You are closing the underside of a computer housing slung below a quadcopter. The housing is 112 mm square with corners of 5 mm, open at the bottom. Four M3 threaded pillars end flush with its lower edge at (±47.5, ±45.2) mm from the middle; their threads are 7 deep.

A fan, 44 mm across, sits over the middle and draws its air from below, 2 mm above your upper face. Two aerial sockets also belong here, at (-48, -33) and (-48, -9). Each has a 1/4-36 thread, 6.35 across and 11 long, under a flange that rests inside. Below the sheet it takes a nut 2 high and 8 across flats, then the aerial, which needs about 5 mm of thread. The aerials work at 2.4 GHz and hang just underneath, so nothing here may screen them.

Load: two aerials of 7 g and a careless hand. Two sheets a year.

Metal and carbon are out because of the aerials. Birch plywood is clear to radio, light and stiff, and a laser cuts the whole part from flat sheet in one go.

The sockets set the thickness. Of their 11 mm of thread, the nut takes 2 and the aerial about 5, which leaves 4 mm for the sheet. M3 x 10 screws then enter the pillars by 6 of their 7 mm.

The outline follows the housing, so no edge stands out. Six slots, 4 mm wide and 44 long at 9 mm pitch, cover the fan's full width. The 5 mm bars between them keep fingers out of the blades.

The aerials' holes are 6.6 mm, close round the thread. They leave 4.7 mm of wood to the edge, and the nuts stay clear of the corner screws.

The model, in build123d:

```python
"""Base sheet."""

from build123d import *

CLEAR = {2: 2.4, 2.2: 2.6, 2.5: 2.9, 3: 3.4, 6.35: 6.8}  # clearance holes
CRADLE_W = 112
CRADLE_R = 5
PC_HOLES = [(x, y) for x in (-47.5, 47.5) for y in (-45.2, 45.2)]
SHEET_T, SHEET_VENTS = 4, (6, 9, 4, 44)  # vents: count, pitch, width, length
AERIALS = ((-48, -33), (-48, -9))

count, pitch, width, length = SHEET_VENTS
with BuildPart() as sheet:
    with BuildSketch():
        RectangleRounded(CRADLE_W, CRADLE_W, CRADLE_R)
        with GridLocations(pitch, 0, count, 1):
            SlotOverall(length, width, rotation=90, mode=Mode.SUBTRACT)  # the fan's intake
        with Locations(PC_HOLES):
            Circle(CLEAR[3] / 2, mode=Mode.SUBTRACT)
        with Locations(*AERIALS):
            Circle(6.6 / 2, mode=Mode.SUBTRACT)
    extrude(amount=SHEET_T)

result = sheet.part
```
